Needed: 200,000 gears a year that turn a small motor's drive through a right angle and pass it on to a spur gear. Heights in mm from the seat on which the gear runs; distances from its pin.

- Fixed pin: 2 mm. Seat 4.6 in diameter; floor round it at −1.35; upper stop at 8.15.
- Driver: acetal pinion, 8 teeth, module 0.5, shift 0.4, tip diameter 5.25. Its axis is at height 6.2 and it covers distances 6.2 to 11.4. Reduction 4 to 1.
- Driven: acetal spur gear, 30 teeth, module 0.5, shift 0.1, centre at 10.15, tip radius 8.05, heights 5.05 to 7.55. Reduction 3 to 1.
- A bearing boss under the driven gear reaches height 1.65, as near as 7.85. The driven gear's shaft, 2 mm thick, rises from it, as near as 9.15.
- Torque: 3 mN m running, 11.6 mN m stalled for 2 s.
- Greased, pressure angle 20 degrees.

Two reductions set the teeth: 32 on the crown and 10 on the pinion above it. Both mates are acetal, so I mould this gear in PA6 to avoid running like on like. Both rows of teeth draw from the same mould half.

Crown teeth change shape with radius. Inside 7.5 mm the driver's involute ends, and outwards the tips grow thin: 0.43 mm at 7.7 mm, 0.29 mm at 8.9 mm. I keep the teeth between those two radii. They are 1.05 mm high, and their tips stay 0.6 mm under the driven gear, which overlaps them.

The 10-tooth pinion has a shift of 0.4, which leaves 1 mm round the 2.15 mm bore. Stalled, its teeth carry 11.6 / 2.5 = 4.6 N.

The web is 1.4 mm thick and passes over the neighbouring boss. A ring under it, inside that boss, stiffens it and takes the gate, away from the running hub. The web's rim, at 8.975 mm, clears the shaft in that boss by only 0.175 mm, so it must not grow. The gear is 7.9 mm high, which leaves 0.25 mm under the upper stop. The driver's teeth stop it sooner, after about 0.15 mm of lift, but their thrust keeps it down on its seat.

CAD program (CadQuery, mm):

```python
"""Crown gear, about its pin's axis. The seat from which the brief counts heights is at z = 14.15; the gear is drawn 0.05 above it."""

from math import acos, cos, degrees, pi, radians, sin, tan
import cadquery as cq


def polar(radius, angle):
    return radius * cos(radians(angle)), radius * sin(radians(angle))


RIB = 1.2
FINE_DRAFT = 0.5
LEAD_IN = 0.3
MOTOR_FLATS = 15.1
MODULE = 0.5
PRESSURE_ANGLE = 20
BACKLASH = 0.06
GEAR_RUN_D = 2.15
MOTOR_TEETH = 8
CROWN_TEETH = 32
PINION_TEETH = 10
PINION_SHIFT = 0.4
BOX_FLOOR = 12.8
MOTOR_Z = BOX_FLOOR + MOTOR_FLATS / 2
CROWN_IN, CROWN_OUT, CROWN_TIP, CROWN_ROOT = 7.7, 8.9, 1.75, 2.8  # radii; depths under the motor's axis
CROWN_Z = 14.2
OUTPUT_Z = 22.1
GEAR_BOSS_D = 4.6
CROWN_WEB_Z = MOTOR_Z - CROWN_ROOT - 1.4
GATE_R = 4.8


def turned(*points):
    """The solid of revolution of an (r, z) outline."""
    return cq.Workplane("XZ").polyline(points).close().revolve(360, (0, 0), (0, 1))


def involute(angle):
    return tan(angle) - angle


def flank(module, teeth, shift, tip):
    """(radius, half angle) of a tooth at its root, and at the foot, middle and tip of its involute."""
    alpha, pitch_r = radians(PRESSURE_ANGLE), module * teeth / 2
    base_r, root_r = pitch_r * cos(alpha), pitch_r - module * (1.25 - shift)
    half = (module * (pi / 2 + 2 * shift * tan(alpha)) - BACKLASH) / (2 * pitch_r) + involute(alpha)
    foot, tip_r = max(base_r, root_r + module / 5), pitch_r + module * (tip + shift)
    return [(r, degrees(half - involute(acos(min(base_r / r, 1))))) for r in (root_r, foot, (foot + tip_r) / 2, tip_r)]


def toothed(teeth, side, z):
    """A gear's outline at height z from one side of a tooth; the first tooth points along +x."""
    pitch = 360 / teeth
    root_r, root_half = side[0]
    outline = cq.Workplane("XY", origin=(0, 0, z)).moveTo(*polar(root_r, -root_half))
    for k in range(teeth):
        up, down = ([polar(r, k * pitch + way * half) for r, half in side] for way in (-1, 1))
        outline = (
            outline.lineTo(*up[1])
            .threePointArc(up[2], up[3])
            .lineTo(*down[3])
            .threePointArc(down[2], down[1])
            .lineTo(*down[0])
        )
        if k < teeth - 1:
            outline = outline.lineTo(*polar(root_r, (k + 1) * pitch - root_half))
    return outline.close()


def crown_section(radius):
    """A crown tooth at that radius: the rack that rolls on the motor's pinion there. z = 0 is the pinion's axis."""
    alpha, pitch_r = radians(PRESSURE_ANGLE), MODULE * MOTOR_TEETH / 2
    roll_r = radius * MOTOR_TEETH / CROWN_TEETH
    slope = acos(pitch_r * cos(alpha) / roll_r)
    tooth = MODULE * (pi / 2 + 2 * PINION_SHIFT * tan(alpha)) / (2 * pitch_r) + involute(alpha) - involute(slope)
    half = roll_r * (pi / MOTOR_TEETH - tooth) - BACKLASH / 2
    top, foot = (max(half + (depth - roll_r) * tan(slope), 0.08) for depth in (CROWN_TIP, CROWN_ROOT))
    return [(-foot, -CROWN_ROOT), (foot, -CROWN_ROOT), (top, -CROWN_TIP), (-top, -CROWN_TIP)]


web_top = MOTOR_Z - CROWN_ROOT
web_r = CROWN_OUT + 0.15 / 2
boss_r = GEAR_BOSS_D / 2
rib_in, rib_out = GATE_R - RIB / 2, GATE_R + RIB / 2
draft = tan(radians(FINE_DRAFT))
rib_draft = (CROWN_WEB_Z - CROWN_Z) * draft

tooth = (
    cq.Workplane("YZ", origin=(CROWN_IN, 0, MOTOR_Z))
    .polyline(crown_section(CROWN_IN))
    .close()
    .workplane(offset=CROWN_OUT - CROWN_IN)
    .polyline(crown_section(CROWN_OUT))
    .close()
    .loft(ruled=True)
)

gear = turned(
    (0, CROWN_Z),
    (boss_r - (web_top - CROWN_Z) * draft, CROWN_Z),
    (boss_r - (web_top - CROWN_WEB_Z) * draft, CROWN_WEB_Z),
    # stiffens the web, and takes the gate clear of the seat
    (rib_in, CROWN_WEB_Z),
    (rib_in + rib_draft, CROWN_Z),
    (rib_out - rib_draft, CROWN_Z),
    (rib_out, CROWN_WEB_Z),
    (web_r, CROWN_WEB_Z),
    (web_r, web_top),
    (0, web_top),
)

pinion = toothed(PINION_TEETH, flank(MODULE, PINION_TEETH, PINION_SHIFT, 0.85), web_top).extrude(OUTPUT_Z - web_top)
gear = gear.union(pinion)

for k in range(CROWN_TEETH):
    gear = gear.union(tooth.rotate((0, 0, 0), (0, 0, 1), k * 360 / CROWN_TEETH))

# straight cored hole, with a lead-in at the seat
gear = gear.cut(
    turned(
        (0, CROWN_Z),
        (GEAR_RUN_D / 2 + LEAD_IN, CROWN_Z),
        (GEAR_RUN_D / 2, CROWN_Z + LEAD_IN),
        (GEAR_RUN_D / 2, OUTPUT_Z),
        (0, OUTPUT_Z),
    )
)

result = gear
```
